The floor of a mobile robot's welded frame carries the battery and electronics. Datum: the floor midway between the drive wheels; x across, y along, z up, in mm.

- Side rails: inner faces at x ±254; cut away up to z 138 between y -52 and 52, for the wheel drives. End decks: undersides at z 100, starting at y ±237.
- Ground clearance: at least 20.
- Battery, 19 kg, on a closed tray 410 x 154 centred at (15, -139); M4 screws at x -179 and 209, y -152 and -126.
- Electronics, about 3 kg, on M4 screws: x -49, 1, 51 at y 90 and 230; x -174, -110 at y 106 and 230; a shelf at x -158, -120, y -47 and 85. Feet and clamped sheets are 2 to 4 thick.
- A gearbox stand is welded on at (124, 97), 92 wide, and loads the floor with up to 0.8 kN. Its M8 screws, heads 13 across, are driven from below at x 96, 152, y 134, 214.
- Dry halls; 100 a year.

The pan has to tie rails and decks together and stay low, so I fold one S235 sheet into a U, laser-cut and welded in. Its underside is at z 24, and its end walls rise to the decks at z 100.

The sheet is 4 mm thick. That gives an M4 thread one diameter of length, and M4 x 8 screws through 4 mm feet end flush with the underside.

For strength I take the 193 mm strip from the rails' cut-outs at y 52 to the end wall at y 245, resting loosely on the rails. The stand's 0.8 kN bends it with 800 x 130 x 378/508 = 77,400 N mm, or 150 MPa. At x 96 two 18 mm holes for the gearbox screws leave 157 mm of the strip, and 800 x 130/508 x 350 = 71,700 N mm makes 171 MPa there; S235 yields at 235 MPa. The welded edges make the real case milder.

Under the battery I cut a window of 330 x 120 mm, which saves 1.2 kg. The tray closes it and overlaps its edge by 17 mm or more all round. Four 18 mm holes let the gearbox screws and their key through from below.

CAD program (build123d, mm):

```python
"""Floor pan."""

import math
from build123d import *

THIN = 2
THICK = 6
RAIL_X = 254
PAN_Z, PAN_T, PAN_END = 24, 4, 245
DECK_Z = 100
DECK = DECK_Z + THICK
CHAIN_PITCH = 9.525
TIMING_TEETH, TIMING_LINKS, WHEEL_TEETH, PINION_TEETH, DRIVE_LINKS = 22, 182, 39, 17, 72
CHAIN_SLACK = 1  # the timing chain is that much longer than its way round the sprockets
SHAFT_Y = ((TIMING_LINKS - TIMING_TEETH) * CHAIN_PITCH - CHAIN_SLACK) / 4
SHAFT_Z = 172
WORM_X = 124
WORM_FOOT = 60
WORM_BOLTS = (56, 80)
BATTERY = (360, 144, 235)
BATTERY_AT = (15, -139)
STRAP_SCREW = 13
SHELF_Y = (-60, 98)
SHELF_FOOT = 20
SHELF_SCREW_X = (-158, -120)
DRIVER, DRIVER_X, DRIVER_Y = (42, 126, 80), (-49, 1, 51), 160
COMPUTER, COMPUTER_AT = (48, 110, 106), (-174, 168)
SAFETY, SAFETY_AT = (68, 110, 58), (-110, 168)
EAR = 7
SIDES = (1, -1)  # left, right


def grid(size, centre=(0, 0)):
    return [(centre[0] + i * size[0] / 2, centre[1] + j * size[1] / 2) for i in (-1, 1) for j in (-1, 1)]


def ears(size, centre=(0, 0)):
    return [(centre[0], centre[1] + s * (size[1] / 2 + EAR)) for s in SIDES]


def outline(corners):
    """A face through corners (x, y) or (x, y, radius)."""
    points, arcs = [Vector(c[0], c[1]) for c in corners], []
    for k, corner in enumerate(corners):
        here, radius = points[k], corner[2] if len(corner) > 2 else 0
        a, b = (points[k - 1] - here).normalized(), (points[(k + 1) % len(points)] - here).normalized()
        half = math.radians(a.get_angle(b)) / 2
        arcs.append([here + a * radius / math.tan(half), here + (a + b).normalized() * radius * (1 / math.sin(half) - 1), here + b * radius / math.tan(half)] if radius else [here])
    edges = []
    for arc, following in zip(arcs, arcs[1:] + arcs[:1]):
        if len(arc) == 3:
            edges.append(Edge.make_three_point_arc(*arc))
        if (arc[-1] - following[0]).length > 1e-6:
            edges.append(Edge.make_line(arc[-1], following[0]))
    face = Face(Wire(edges))
    return face if face.normal_at().Z > 0 else -face


def beside(corners, gap):
    """The line that runs gap to the left of corners, with its radii grown or shrunk to suit."""
    points = [Vector(c[0], c[1]) for c in corners]
    lefts = [(b - a).normalized().rotate(Axis.Z, 90) for a, b in zip(points, points[1:])]
    line = []
    for corner, point, a, b in zip(corners, points, lefts[:1] + lefts, lefts + lefts[-1:]):
        moved = point + (a + b) * gap / (1 + a.dot(b))
        line.append((moved.X, moved.Y, corner[2] - math.copysign(1, a.cross(b).Z) * gap if len(corner) > 2 else 0))
    return line


def folded(points, thickness, radius):
    """Section of a bent sheet with that inside radius: one face follows points, the metal lies to its left."""
    corners = [points[0]]
    for a, b, c in zip(points, points[1:], points[2:]):
        turns_left = (Vector(*b) - Vector(*a)).cross(Vector(*c) - Vector(*b)).Z > 0
        corners.append((*b, radius + thickness * turns_left))
    corners.append(points[-1])
    return outline(corners + beside(corners, thickness)[::-1])


def pitch_r(teeth):
    return CHAIN_PITCH / 2 / math.sin(math.pi / teeth)


def chain_centres(n1, n2, links):
    centres = links * CHAIN_PITCH / 2
    for _ in range(20):
        a = math.asin((pitch_r(n1) - pitch_r(n2)) / centres)
        centres = (links - n1 * (0.5 + a / math.pi) - n2 * (0.5 - a / math.pi)) * CHAIN_PITCH / 2 / math.cos(a)
    return centres


WORM_Z = DECK + WORM_FOOT
DRIVE_CENTRES = chain_centres(WHEEL_TEETH, PINION_TEETH, DRIVE_LINKS)
DRIVE_TILT = math.asin((SHAFT_Z - WORM_Z) / DRIVE_CENTRES)
WORM_Y = SHAFT_Y - DRIVE_CENTRES * math.cos(DRIVE_TILT)
FLOOR_UNIT_SCREWS = [p for x in DRIVER_X for p in ears(DRIVER, (x, DRIVER_Y))] + ears(COMPUTER, COMPUTER_AT) + ears(SAFETY, SAFETY_AT)
SHELF_SCREWS = [(x, y) for x in SHELF_SCREW_X for y in (SHELF_Y[0] + SHELF_FOOT - 7, SHELF_Y[1] - SHELF_FOOT + 7)]
STRAP_HALF = BATTERY[0] / 2 + 1 + THIN
STRAP_SCREWS = grid((2 * (STRAP_HALF + 11), 2 * STRAP_SCREW))
WORM_SCREWS, WORM_ACCESS = grid(WORM_BOLTS, (WORM_X, WORM_Y)), 18  # the screws are reached through plugged holes in the pan

with BuildPart() as pan:
    with BuildSketch(Plane.YZ):
        add(folded([(-PAN_END, DECK_Z), (-PAN_END, PAN_Z), (PAN_END, PAN_Z), (PAN_END, DECK_Z)], PAN_T, PAN_T))
    extrude(amount=RAIL_X, both=True)
    with BuildSketch(Plane.XY.offset(PAN_Z)):
        strap = [(BATTERY_AT[0] + x, BATTERY_AT[1] + y) for x, y in STRAP_SCREWS]
        for d, holes in ((4, FLOOR_UNIT_SCREWS + SHELF_SCREWS + strap), (WORM_ACCESS, WORM_SCREWS)):
            with Locations(*holes):
                Circle(d / 2)
        with Locations(BATTERY_AT):
            RectangleRounded(BATTERY[0] - 30, BATTERY[1] - 24, 20)  # closed by the battery tray
    extrude(amount=PAN_T, mode=Mode.SUBTRACT)

result = pan.part
```
